A motorised camera lift must hold its height with the power off. A worm in the lift's arm walks round a fixed bronze wheel.

- Datum: z along the worm's axis, 0 level with the wheel's axis, positive toward the motor.
- Wheel: module 1, 32 teeth, cut for a single-start right-hand worm of 14 mm pitch diameter, 23 mm between axes.
- Steady bearing: 8 x 16 x 5, z = 13 to 18.
- Thrust bearing: 10 x 22 x 6, z = −20 to −14. It must take thrust both ways.
- Motor shaft: 4 mm hexagon reaching from z = 18.3 to 13.5, 0.76 N m at peak.
- The worm goes in from the thrust end, through a 17 mm bore, and must come out again for service.
- Tooth load: 690 N along the axis, 275 N across.
- About 64 rpm, greased and sealed.
- 400 a year.

The worm slides on bronze under load, so it should be the harder partner: 42CrMo4, turned and threaded soft, then hardened on the thread and ground on its journals.

One start on 14 mm gives a lead angle of 4 degrees, which keeps the lift from driving the motor. The thread is 16 mm across and 16 mm long, and passes the 17 mm bore. Its core is 11.5 mm, so the tooth load bends it with only about 31 MPa.

A 13 mm collar takes thrust one way through the 10 mm bearing. For the other way, an M4 thread in the end takes a screw with a washer, 12 mm across and 1 mm thick, that clamps the bearing's inner ring; the screw's own 7.6 mm head would not reach it. The same thread takes a puller.

At the motor end a 4.05 mm hexagon, 5 mm deep, slips over the motor's shaft. Inside the 8 mm journal it leaves about 1.7 mm of wall at the corners.

The model, in build123d:

```python
"""Worm. Single start, right hand; a gap faces +x at z = 0. A screw clamps the thrust bearing on its lower end, and that thread also takes a puller."""

from math import pi, radians, tan
from build123d import *

PITCH = {2: 0.4, 2.5: 0.45, 3: 0.5, 4: 0.7, 5: 0.8, 6: 1.0}  # ISO metric coarse
DRILL_POINT = 140
LEAD = 0.4  # lead-in chamfer of seats and shaft ends
RUN = 0.05
SNUG = 0.01
HEX_LEAD = 0.5
WORM_M = 1
WORM_D = 14
WORM_L = 16
WORM_PLAY = 0.1
WORM_BEARING = (8, 16, 5)
WORM_SEAT = 18
WORM_HEX = 4
THRUST_BEARING = (10, 22, 6)
THRUST_SEAT = (-20, -14)
WORM_COLLAR = (13, 2)
Z = Vector(0, 0, 1)


def at(point, way):
    """The place at a point whose z axis points that way."""
    return Plane(origin=point, z_dir=way).location


def facing(way, *points):
    return Locations(*[at(p, way) for p in points])


def half_section(*corners):
    """The half section of a turned piece, from corners (radius, z) or (radius, z, chamfer)."""
    points = []
    for before, corner, after in zip(corners[-1:] + corners[:-1], corners, corners[1:] + corners[:1]):
        here = Vector(*corner[:2])
        points += [here + (Vector(*other[:2]) - here).normalized() * corner[2] for other in (before, after)] if len(corner) > 2 else [here]
    return Plane.XZ * Face(Wire.make_polygon(points))


def point_depth(d, point=DRILL_POINT):
    return d / 2 / tan(radians(point / 2))


class Bore(BasePartObject):
    """A round cut down from z = 0, through corners (radius, depth)."""

    def __init__(self, *corners):
        section = half_section((0, 0), *[(r, -depth) for r, depth in corners], *([(0, -corners[-1][1])] if corners[-1][0] else []))
        super().__init__(Solid.revolve(section, 360, Axis.Z), mode=Mode.SUBTRACT)


def drilled(d, depth, point=DRILL_POINT):
    Bore((d / 2, 0), (d / 2, depth), (0, depth + point_depth(d, point)))


def seat(d, depth, lead=LEAD):
    Bore((d / 2 + lead, 0), (d / 2, lead), (d / 2, depth))


def tapped(d, depth):
    """A blind thread at its major diameter, with the tap drill two pitches deeper."""
    core, drill_depth = d - PITCH[d], depth + 2 * PITCH[d]
    Bore((d / 2, 0), (d / 2, depth), (core / 2, depth), (core / 2, drill_depth), (0, drill_depth + point_depth(core)))


def hexagon(across):
    with BuildSketch() as outline:
        RegularPolygon(across / 2, 6, major_radius=False)
    return outline.sketch


WORM_LEAD = pi * WORM_M

tip, root, collar = WORM_D / 2 + WORM_M, WORM_D / 2 - 1.25 * WORM_M, WORM_COLLAR[0] / 2
upper, lower, neck = (WORM_BEARING[0] - SNUG) / 2, (THRUST_BEARING[0] + SNUG) / 2, root - 0.1
shoulder, end, collar_z = WORM_SEAT - WORM_BEARING[2], THRUST_SEAT[0] + 0.2, THRUST_SEAT[1] + WORM_COLLAR[1]
gap = [(r, way * (WORM_LEAD / 4 + WORM_PLAY / 4 + (r - WORM_D / 2) * tan(radians(20)))) for r, way in ((root, -1), (tip + 0.2, -1), (tip + 0.2, 1), (root, 1))]
turn = Solid.sweep(half_section(*gap), Wire([Edge.make_helix(WORM_LEAD, WORM_LEAD, WORM_D / 2)]), is_frenet=True)
with BuildPart() as worm:
    revolve(half_section((0, -WORM_L / 2), (tip, -WORM_L / 2), (tip, WORM_L / 2), (0, WORM_L / 2)), Axis.Z)
    for k in range(-3, 3):
        add(Pos(0, 0, k * WORM_LEAD) * turn, mode=Mode.SUBTRACT)
    revolve(half_section((0, end), (lower, end, LEAD), (lower, THRUST_SEAT[1]), (collar, THRUST_SEAT[1]), (collar, collar_z), (neck, collar_z), (neck, shoulder), (upper, shoulder),
                         (upper, WORM_SEAT, LEAD), (0, WORM_SEAT)), Axis.Z)
    with Locations((0, 0, WORM_SEAT)):
        drilled(WORM_HEX, 7)
        seat(WORM_HEX, 1, HEX_LEAD)
    extrude(Pos(0, 0, WORM_SEAT) * hexagon(WORM_HEX + RUN), -5, mode=Mode.SUBTRACT)
    with facing(-Z, (0, 0, end)):
        tapped(4, 8)

result = worm.part
```
